A welded steel pallet carries a heavy robot through assembly. This part closes one end, under the deck, and carries load to the floor or to the forks.

Heights are from the floor, widths from the pallet's centreline.

- The deck is 880 mm wide; its underside lies at 90 mm.
- Four lengthwise walls, 12 mm thick, butt against the inner face at ±150 and ±434 mm.
- Fork tines, 160 mm wide and 40 mm thick, enter at ±270 mm, slide in along the floor and then lift.
- A 28 mm towing pin passes through at the centre, 48 mm up.
- Robot and pallet weigh 2,570 kg. The forks lift on both ends of the pallet at once.
- Shop floor, indoors.
- 1,000 a year.

The part is a flat wall with openings, so I cut it from 12 mm S235 plate by laser. S235 welds without preheating at this thickness, and one cut makes every feature.

The plate is 880 by 90 mm and fills the space under the deck. Two notches, 190 mm wide and 45 mm high, leave 15 mm beside each tine and 5 mm over it. Their upper corners have 8 mm radii, so no sharp corner starts a crack.

When the forks rise, they meet the notches' top edges before the deck. Four edges share 2,570 × 9.81 = 25 kN, or 6.3 kN each. Over 160 by 12 mm that is 3.3 MPa, so an uneven load does no harm. The 45 mm of plate left above each notch backs the deck there.

The towing hole is 30 mm, 2 mm over the pin.

CAD program (build123d, mm):

```python
"""Pallet end, drawn lying flat: x runs across the pallet from its centreline, y up from the floor, z outward from the inner face."""

from build123d import *

PALLET_Y = 880
PALLET_H = 115
DECK = 25
PALLET_PLATE = 12
PALLET_NOTCH = (190, 45)
PALLET_NOTCH_Y = 270

with BuildPart() as end:
    with BuildSketch():
        Rectangle(PALLET_Y, PALLET_H - DECK, align=(Align.CENTER, Align.MIN))
        with Locations((-PALLET_NOTCH_Y, 0), (PALLET_NOTCH_Y, 0)):
            RectangleRounded(PALLET_NOTCH[0], 2 * PALLET_NOTCH[1], 8, mode=Mode.SUBTRACT)
        with Locations((0, 48)):
            Circle(15, mode=Mode.SUBTRACT)  # for the towing pin
    extrude(amount=PALLET_PLATE)

result = end.part
```
